- Left half of a cover round the end of a drone's arm. It protects the motor mount and the tube's open end; the other half meets it at y = 0.
- Datum: where tube and motor axes cross; x outboard, y left, z up.
- Mount: x ±38, y to 31, z -40 to 50, with a flange to y = 42 at z 45 to 50. Its top and bottom faces stay free for motor and sprayer. The motor's round foot, 92 mm across, stands on z = 50 and overhangs the mount inboard and outboard, so the cover stays below it.
- Screw heads 10 mm wide hang under the flange at x = ±16, y = 36.5, down to z = 39.
- Fixings on the face y = 31: an M5 cross bolt at x = 0, z = 0; M3 threads at x = ±13, z = -29.
- Tube: 55 mm, from inboard, ending at x = 38.
- On some arms a 12 mm hose and the sprayer's 4 mm cable leave the tube's end. The hose's bend, of 38 mm radius, starts inside the tube at x = 18, z = 10; it drops at x = 56, with the cable beside it.
- Knocks, sun, chemicals; 80,000 a year.

Glass-filled nylon takes knocks, and a shell of this shape is a natural moulding. It parts at y = 0. The openings for mount, flange and screw heads are shut off by the core at 4 degrees, so none needs a slide.

The wall is 2 mm with 3 mm outer corners. Its flat side stands at y = 35, clear of the mount, and 10 mm bosses reach in to the face at y = 31. The M5 bolt and the M3 screws therefore clamp solid plastic and do not bend the wall.

Outboard the shell runs on as a blunt nose to x = 83. That closes the tube's end and leaves room for the hose's bend, with an 18 mm opening below at x = 56.

Five upright ribs stand out to about y = 42, level with the mount's flange, so a knock meets them before the wall. Two short ribs frame the seat of the cross bolt.

The part in build123d (millimetres):

```python
"""Left mount guard."""

from collections import namedtuple
from itertools import combinations
from math import hypot, radians, tan
from build123d import *

DRAFT = 1  # mouldings
SHUT_OFF = 4  # where steel shuts on steel
SIDES = (1, -1)
TUBE_D = 55
MOUNT_HALF = 38
MOUNT_Y = 31
MOUNT_TOP = 50
MOUNT_FLANGE_Y = 42
MOUNT_FLANGE_T = 5
MOTOR_BOLTS = [(x, y) for x in (-16, 16) for y in (-36.5, 36.5)]
GUARD_SCREWS = [(-13, -29), (13, -29)]
GUARD_WALL, GUARD_Y, GUARD_R = 2, 35, 3
ADD = Mode.ADD
CUT = Mode.SUBTRACT
ASIDE = Mode.PRIVATE
X, Y, Z = Vector(1, 0, 0), Vector(0, 1, 0), Vector(0, 0, 1)
Bore = namedtuple("Bore", "at along d depth tap ream draft sink fine", defaults=(0, False, 0, 0, 0))  # tap: the thread's depth; sink: the countersink's diameter; fine: a fine pitch
PITCH = {3: 0.5, 4: 0.7, 5: 0.8, 6: 1, 8: 1.25, 10: 1.5}


def frame(origin, z, x=None):
    z = Vector(z).normalized()
    x = Vector(x) if x is not None else (Y if abs(z.X) > 0.9 else X)
    return Plane(Vector(origin), x - z * x.dot(z), z).location


def polygon(points, r=0):
    turning = sum(a[0] * b[1] - a[1] * b[0] for a, b in zip(points, points[1:] + points[:1]))
    with BuildSketch() as sketch:
        Polygon(*(points if turning > 0 else points[::-1]), align=None)
        if r:
            fillet(sketch.vertices(), r)
    return sketch.sketch


def slab(u0, u1, v0, v1, r=0):
    return polygon([(u0, v0), (u1, v0), (u1, v1), (u0, v1)], r)


def disc(d, *centres):
    with BuildSketch() as sketch:
        with Locations(*(centres or [(0, 0)])):
            Circle(d / 2)
    return sketch.sketch


def pad(sketch, start, end, draft=0, axis="Z", mode=ADD, at=Location()):
    """Extrudes along an axis, narrowing by the draft toward the end. Sketches lie in (y, z), (x, z) or (x, y)."""
    on, sign = {"X": (Plane.YZ, 1), "Y": (Plane.XZ, -1), "Z": (Plane.XY, 1)}[axis]
    solid = extrude(sketch, abs(end - start), dir=Z, taper=draft, mode=ASIDE)
    if sign * (end - start) < 0:
        solid = solid.mirror(Plane.XY)
    solid = at * on.location * Pos(0, 0, sign * start) * solid
    return solid if mode == ASIDE else add(solid, mode=mode)


def facets(points, inset=0, r=0, twin=True):
    """The convex body on these corners and their twins across x = 0, its faces moved in by inset, its edges rounded by r."""
    points = sorted({(side * x, y, z) for x, y, z in points for side in (SIDES if twin else (1,))})
    faces = {}
    for a, b, c in combinations(points, 3):
        u, v = [q - p for p, q in zip(a, b)], [q - p for p, q in zip(a, c)]
        normal = [u[i - 2] * v[i - 1] - u[i - 1] * v[i - 2] for i in range(3)]
        if (size := hypot(*normal)) > 1e-6:
            heights = [sum(n * (q - p) for n, p, q in zip(normal, a, point)) / size for point in points]
            for sign in SIDES:
                if all(sign * h < 1e-6 for h in heights):
                    faces[tuple(round(sign * n / size, 5) + 0 for n in normal)] = Plane(a, z_dir=[sign * n for n in normal])
    return hewn(faces.values(), inset, r)


def hewn(planes, inset=0, r=0, room=((-1500, -1500, -1500), (3000, 3000, 3000))):
    """What is left of a block behind these planes."""
    solid = Solid.make_box(*room[1], Plane(room[0]))
    for plane in planes:
        solid = solid.split(plane.offset(-inset - r), Keep.BOTTOM)
    return solid.offset_3d([], r, kind=Kind.ARC) if r else solid


def bore_solid(hole, pointed=True):
    r = (hole.d - (hole.fine or PITCH[hole.d]) if hole.tap else hole.d) / 2
    mouth = [(hole.d / 2, 0), (hole.d / 2, hole.tap), (r, hole.tap)] if hole.tap else [(r, 0)]
    if hole.sink:
        mouth = [(hole.sink / 2, 0), (r, hole.sink / 2 - r)]
    profile = [(0, 0), *mouth, (r - hole.depth * tan(radians(hole.draft)), hole.depth), (0, hole.depth + pointed * r / tan(radians(59)))]
    return frame(hole.at, hole.along) * revolve(Plane.XZ * polygon(profile), Axis.Z, mode=ASIDE)


def core(holes):
    """Flat-bottomed holes that pins of the mould leave."""
    add([bore_solid(hole, False) for hole in holes], mode=CUT)


def guard_body(inset):
    box = [(-56, 0, -34), (-46, 0, -42), (46, 0, -42), (46, 0, 49.5), (-56, 0, 49.5), (-55, 30, -30), (-55, 30, 48.5),
           (-43, GUARD_Y, -41), (42, GUARD_Y, -41), (42, GUARD_Y, 48.5), (-46, GUARD_Y, 48.5)]
    nose = [(20, 0, -40), (66, 0, -38), (83, 0, -22), (83, 0, 16), (72, 0, 29), (20, 0, 31),
            (20, 31, -37), (64, 27, -35), (81, 17, -21), (81, 17, 15), (69, 26, 26), (20, 31, 28)]
    first, second = (facets([(x, s * y, z) for x, y, z in points for s in SIDES], inset, GUARD_R - inset, twin=False) for points in (box, nose))
    return first + second


def guard_openings():
    """The room that the mount, the tube and the hose take."""
    mount = pad(slab(-MOUNT_HALF - 0.4, MOUNT_HALF + 0.4, -60, 60), MOUNT_Y, -1, -SHUT_OFF, "Y", ASIDE)
    under = MOUNT_TOP - MOUNT_FLANGE_T
    for x, half, z in [(0, MOUNT_HALF + 0.3, under)] + [(x, 5.3, under - 6.4) for x, y in MOTOR_BOLTS if y > 0]:
        mount += pad(slab(x - half, x + half, z, 58), MOUNT_FLANGE_Y + 2, -1, -SHUT_OFF, "Y", ASIDE)
    return mount + pad(disc(TUBE_D + 0.6), -70, 0, axis="X", mode=ASIDE) + pad(disc(18, (56, 0)), -45, -30, mode=ASIDE)


def guard_holes(hand):
    return [Bore((x, hand * MOUNT_Y, z), Y * hand, d, 4) for (x, z), d in [((0, 0), 5.5), *[(p, 3.4) for p in GUARD_SCREWS]]]


hand = 1
holes = True

with BuildPart() as part:
    add(guard_body(0))
    for x in (-40, -24, -8, 8, 24):
        add(facets([(x + s * w, y, z) for s in SIDES for w, y, z in ((1.2, 34, -22), (1.2, 34, 47), (0.9, 42, -10), (0.9, 42, 44))], twin=False))
    for z in (-9, 9):  # they frame the cross bolt's seat
        pad(slab(-8, 8, z - 0.8, z + 0.8), GUARD_Y - 1, GUARD_Y + 2, DRAFT, "Y")
    add(guard_body(GUARD_WALL), mode=CUT)
    pad(disc(10, (0, 0), *GUARD_SCREWS), GUARD_Y - 1, MOUNT_Y, DRAFT, "Y")
    add(guard_openings(), mode=CUT)
    split(bisect_by=Plane.ZX, keep=Keep.TOP)
    if hand < 0:
        mirror(about=Plane.XZ, mode=Mode.REPLACE)
    if holes:
        core(guard_holes(hand))

result = part.part
```
